We need a post that holds two 2 mm plates of a small racing quadcopter 30 mm apart, face to face. Each plate is fixed to it by an M3 x 8 button screw on the post's axis, so the screw enters the post by 6 mm.

Six posts share a 14 N load from the battery on the upper plate, which can act downward or sideways in hard turns. Crashes add blows that we can't put a number on. Two of the posts also carry a soft sleeve over their full length; it will be bored to suit whatever outside diameter you choose, but wants a round post. Grass, damp and dust are normal. Every gram counts. Four posts of this kind go into each craft: 6,000 a year.

A round post with a thread in each end is a bar-lathe job. Aluminium 6061-T6 keeps it light and, anodised, stands the damp.

The diameter is 5 mm, which leaves 1 mm of wall around the M3 threads. Flight hardly loads it: a sixth of 14 N sideways at one end gives 2.3 × 15 = 35 N mm at each clamped end, and 35 / 10.7 mm³ = 3 MPa. The rest is reserve for crashes.

Length is 30 mm. A 2.5 mm hole, the tapping size, goes right through, which also takes weight out of the middle. Each end is tapped 8 mm deep, 2 mm more than the screw needs, so the screw clamps before it runs out of thread. The ends have 0.3 mm chamfers, so a sleeve slides on without being cut.

The model, in build123d:

```python
"""Standoff. Tapped M3 at both ends. The lathe knurls it outside."""

from build123d import *

STANDOFF_D, STANDOFF_L, STANDOFF_TAP = 5, 30, 8
M3_CORE = 2.5
CHAMFER = 0.3
LOW = (Align.CENTER, Align.CENTER, Align.MIN)

r, length = STANDOFF_D / 2, STANDOFF_L
with BuildPart() as post:
    Cylinder(r, length, align=LOW)
    chamfer(post.edges().filter_by(GeomType.CIRCLE), CHAMFER)
    Hole(M3_CORE / 2)
    with Locations((0, 0, 0), (0, 0, length - STANDOFF_TAP)):
        Cylinder(1.5, STANDOFF_TAP, align=LOW, mode=Mode.SUBTRACT)

result = post.part
```
